We need the load-bearing frame of a swing handle lock, 10,000 a year. Origin: spindle axis on the door's outer face; x across, y up, z out, mm.
- Door: cut-out 25 x 150, top end y 16.3.
- Spindle: journal 14.92; flange seats at z 9, an 18.6 spring washer at z −14.3. Pull 1,110 N rearward, 40 off the axis.
- Door cam, z −18 to −23: hub radius 11.5, stop shoulders out to radius 16, each 4 off the axis, a quarter turn apart; 750 N.
- Lever's barrel: 19 wide, end centres y −97.1 and −110.8.
- Catch: 20.3 wide, slides 4.7 along y; 180 N forward near y −116, shoulders at z −8.15.
- Catch spring: 4.8 across, axis x −5.7, z −13.5, lower end y −131.5.
- Motor: 12 x 10, axis x −3.85, z −6.5, y −71 to −47.
- M3 screws: (±7, −24.5), (±7, −86.4), (0, −24.5), (0, −130.3); cover at z −16.
- Control board back: z 4; M2.5 screws at (±14.6, −30), (±14.6, −72).
- Housing screw heads: (±10, 23) z 12.6; (±14.8, −122) z 2.

Bearing, stops, guides and threads must keep their places under load, so they are one zinc die casting with a single parting plane. Ribs and walls are drafted.

A 2 mm plate bears on the door 6.6 mm beyond each side of the cut-out. Behind it a box 24.6 wide passes through. The box is round at the top, so a small bar at y 14 to 16 locates it in the cut-out's end.

The bearing is 21.9 long behind its lead-in, which turns the 44 N·m tipping load into about 2.0 kN at each end. It is cored 0.7 undersize at its ends and 1.45 at the middle, bored to about 14.8, then reamed to 15.

One lug, 8.06 wide and 4.2 deep, stops the cam both ways. With 750 N acting 4.5 mm behind the box's back face, it sees about 78 MPa at that face, its rounded corners counted.

Two ledges at z −7.9 take the catch's forward load. An oval well admits the barrel, ribs cradle the motor, and posts carry the board and reach the housing. The M3 holes are cored at 2.3 mm, drilled to 2.5, then tapped 7.5 deep.

The model, in CadQuery:

```python
"""Chassis."""

import cadquery as cq

WIDTH = 41
HEAD_END = 83.5
FOOT_END = -136
END_HALF, CORNER, ARCH = 17.5, 7.5, 110
DRAFT = 1.5
CORE_Y = -102.5
LOBE_PITCH = 10.8
PLUG_Y = CORE_Y - LOBE_PITCH / 2
BARREL_R = 9.5
SHROUD = 2.9
CAM_T = 5
CAM_FACE = -18
HORN_R = 16
NOTCH_R = 11.5
LUG_HALF = 4
CLIP_Z = CAM_FACE + 1.2
CLIP_T = 1
SHIM_T, WAVE_H = 0.5, 1
BEARING_D, BEARING_FRONT, BEARING_REAR = 15, 9, CLIP_Z + CLIP_T + SHIM_T + WAVE_H
SQUARE_END = CAM_FACE - CAM_T + 0.3
BOX_HALF, BOX_TOP, BOX_END, BOX_BACK, ROOM_HALF = 12.3, 16, -133.5, -16, 10.4
PLATE_T = 2
RIM = 1.2
CLAMPS, CLAMP_X, BOSS_D, BOSS_FLOOR = (-24.5, -86.4), 7, 5.6, -8.5
CLAMP_SCREWS, COVER_SCREWS = [(x, y) for y in CLAMPS for x in (-CLAMP_X, CLAMP_X)], [(0, CLAMPS[0]), (0, -130.3)]
BOX_HOLES = CLAMP_SCREWS + COVER_SCREWS
CASE_SCREWS = [(side * x, y, z) for x, y, z in ((10, 23, 12.6), (14.8, -122, 2)) for side in (-1, 1)]  # seats of the heads
SEAT_T = 1.4
STROKE = 4
CATCH_PLAY = 0.25
CATCH_Z = -13.9
LEDGE_Z = -7.9
MOTOR_X, MOTOR_Y, MOTOR_Z = -3.85, -71, -6.5
SPRING_X = -5.7
SPRING_Y = -131.5
SPRING_Z = -13.5
SPRING_D = 4.8
FLAG_X = 7
FLAG_Y = -48
CONTROL_Z = 4
CONTROL_SCREWS = [(x, y) for x in (-14.6, 14.6) for y in (-30, -72)]


def pad(x0, x1, y0, y1, z0, z1, angle=1.0, r=0.0):
    """A drafted rib or pocket, sized at z0."""
    plan = cq.Workplane("XY", origin=((x0 + x1) / 2, (y0 + y1) / 2, z0))
    plan = plan.rect(abs(x1 - x0) - 2 * r, abs(y1 - y0) - 2 * r)
    if r:
        plan = plan.offset2D(r)
    return plan.extrude(z1 - z0, taper=angle)


def post(spots, d, z0, z1, angle=0.0):
    """Round bosses or holes, sized at z0."""
    return cq.Workplane("XY", origin=(0, 0, z0)).pushPoints(spots).circle(d / 2).extrude(z1 - z0, taper=angle)


def oval(r, z0, z1, angle, longer=0.0):
    """An oval round the lever's barrel, lengthened downward where the lever swings."""
    return (
        cq.Workplane("XY", origin=(0, CORE_Y - longer / 2, z0))
        .slot2D(LOBE_PITCH + longer + 2 * r, 2 * r, 90)
        .extrude(z1 - z0, taper=angle)
    )


def tongue(r, end, corner):
    """The box's plan: round about the spindle, square below."""
    return (
        cq.Workplane("XY")
        .moveTo(r, 0)
        .threePointArc((0, r), (-r, 0))
        .lineTo(-r, end + corner)
        .tangentArcPoint((corner, -corner))
        .lineTo(r - corner, end)
        .tangentArcPoint((corner, corner))
        .close()
    )


def plate(inset):
    """The plate in the housing's plan: an arched head and four cut corners."""
    half, top = WIDTH / 2, HEAD_END - END_HALF**2 / (2 * ARCH)
    arch_r = ARCH + (HEAD_END - top) / 2
    side = [
        (END_HALF - (half - END_HALF) / 3, top + CORNER / 3),  # the cut corner runs on past the arch
        (half, top - CORNER),
        (half, FOOT_END + CORNER),
        (END_HALF, FOOT_END),
    ]
    return (
        cq.Workplane("XY")
        .polyline(side + [(-x, y) for x, y in side[::-1]])
        .close()
        .offset2D(-inset, "intersection")
        .extrude(PLATE_T, taper=DRAFT)
        .intersect(post([(0, HEAD_END - arch_r)], 2 * (arch_r - inset), 0, PLATE_T, DRAFT))
    )


def chassis_casting():
    lug, guide = (-HORN_R, -NOTCH_R - 0.3), CATCH_Z + CATCH_PLAY
    gap = (  # between the bearing and the upper bar
        cq.Sketch()
        .push([(0, CLAMPS[0] + BOSS_D / 2 + 8)])
        .rect(2 * ROOM_HALF, 16)
        .reset()
        .circle(BOX_HALF - 0.25, mode="s")
        .rect(2 * LUG_HALF + 0.6, 0.4 - 2 * lug[0], mode="s")
        .reset()
        .vertices()
        .fillet(1.2)
    )
    gap_room = (
        cq.Workplane("XY", origin=(0, 0, BOX_BACK))
        .placeSketch(gap)
        .extrude(-BOX_BACK, taper=1.4)
        .faces(">Z")
        .edges()
        .fillet(0.5)
    )
    room = (
        pad(-ROOM_HALF, ROOM_HALF, BOX_END + 1.9, CLAMPS[0] - BOSS_D / 2, BOX_BACK, 0, 1.4, 1)
        .faces(">Z")
        .edges()
        .fillet(0.5)
    )

    chassis = (
        plate(RIM + 0.15)
        .union(tongue(BOX_HALF, BOX_END, 2).extrude(BOX_BACK, taper=0.7))
        .cut(pad(-15, 15, lug[1] + 0.2, 15, BOX_BACK, BEARING_REAR - 0.6, 2))
        .cut(post([(0, 0)], 19.1, BEARING_REAR - 0.6, BEARING_REAR, 2))  # its rim keeps the wave washer from being pulled flat
        .union(pad(-LUG_HALF - 0.03, LUG_HALF + 0.03, *lug, BOX_BACK, SQUARE_END, 1.2, 0.8))  # the door cam's stop
        .union(post([(0, 0)], 22, PLATE_T, BEARING_FRONT, 1.5))
        .union(pad(-BOX_HALF, BOX_HALF, BOX_TOP - 2, BOX_TOP, 0, -3, 2))  # locates in the cut-out's top end
        .cut(gap_room)
        .cut(room)
        .union(pad(-BOSS_D / 2, BOSS_D / 2, BOX_END + 0.5, COVER_SCREWS[1][1] + BOSS_D / 2, BOX_BACK, 0, -0.8, 1))
    )
    for side in (-1, 1):
        chassis = chassis.union(
            pad(side * (CLAMP_X - BOSS_D / 2), side * 11.7, CLAMPS[1] - BOSS_D / 2, CLAMPS[1] + BOSS_D / 2, BOX_BACK, 0, -0.8, 1)
        ).union(pad(side * 7.4, side * 11, BOX_END + 1, PLUG_Y - 5, 0, LEDGE_Z))  # ledges that bear the catch
    chassis = (
        chassis
        .union(pad(-11, -2, BOX_END + 1, SPRING_Y + 2.4, 0, SPRING_Z + SPRING_D / 2 + 0.2))  # the spring's bed and its side
        .union(pad(-11, SPRING_X - SPRING_D / 2, BOX_END + 1, SPRING_Y + 2.2, 0, BOX_BACK + 0.3))
        .union(pad(-11, 11, CLAMPS[1] - 0.8, CLAMPS[1] + 1.4, 0, guide))  # shields the drive from the well
        .union(pad(MOTOR_X + 6.1, MOTOR_X + 8.2, CLAMPS[1], MOTOR_Y + 9, 0, guide))  # beside the motor
        .union(pad(3.5, 11, MOTOR_Y + 6.5, MOTOR_Y + 8.5, 0, guide))  # holds the catch's tail down
        .union(pad(MOTOR_X - 1.5, MOTOR_X + 1.5, MOTOR_Y - 1, MOTOR_Y + 25, 0, MOTOR_Z + 5))  # the motor's cradle
        .union(pad(-11, MOTOR_X + 4, MOTOR_Y + 24.05, MOTOR_Y + 26, 0, MOTOR_Z + 2.7))
    )
    for x0, x1 in ((-11, MOTOR_X - 2.2), (MOTOR_X + 2.2, 3)):
        chassis = chassis.union(pad(x0, x1, MOTOR_Y - 2, MOTOR_Y - 0.05, 0, MOTOR_Z - 4))
    chassis = (
        chassis
        .cut(oval(BARREL_R + 0.65, BOX_BACK, PLATE_T, 1.5, longer=SHROUD + 0.2))  # the well
        .cut(pad(-9.4, 9.4, -44.5, -28.4, 0, PLATE_T, 3, 1))  # windows for the plugs and the catch's magnet
        .cut(pad(FLAG_X - 3.2, FLAG_X + 3, FLAG_Y - STROKE - 4, -43, -0.5, PLATE_T, 1))
        .cut(pad(-2.4, 2.4, lug[0] + 1.4, -11.1, PLATE_T, BOX_BACK + 3, 1.5, 1))  # cores the stop's root
        .cut(post(BOX_HOLES, 3.7, PLATE_T, BOSS_FLOOR, 1.8))
        .cut(post(BOX_HOLES, 2.3, BOX_BACK, BOSS_FLOOR, 1.5))
        .union(post(CONTROL_SCREWS, 5.5, PLATE_T, CONTROL_Z, 3))
        .cut(post(CONTROL_SCREWS, 1.8, CONTROL_Z, 0, 2))
    )
    for x, y, z in CASE_SCREWS:
        chassis = (
            chassis
            .union(post([(x, y)], 6.8, z + SEAT_T, 1, -2))
            .cut(post([(x, y)], 4.7, z, 0, -2))
            .cut(post([(x, y)], 2.5, z, z + SEAT_T))
        )
    return (
        chassis
        .cut(post([(0, 0)], BEARING_D - 0.7, BEARING_FRONT, 0, 2))  # cored with stock
        .cut(post([(0, 0)], BEARING_D + 1, BEARING_FRONT, BEARING_FRONT - 2.6, 20))  # leads the O-ring in
        .cut(post([(0, 0)], BEARING_D - 0.7, BEARING_REAR, 0, 1.5))
    )


chassis = (
    chassis_casting()
    .cut(post([(0, 0)], BEARING_D, BEARING_FRONT, BEARING_REAR))
    .cut(post(BOX_HOLES, 3, BOX_BACK, BOSS_FLOOR))  # M3
    .cut(post(CONTROL_SCREWS, 2.5, CONTROL_Z, 0))  # M2.5
)

result = chassis
```
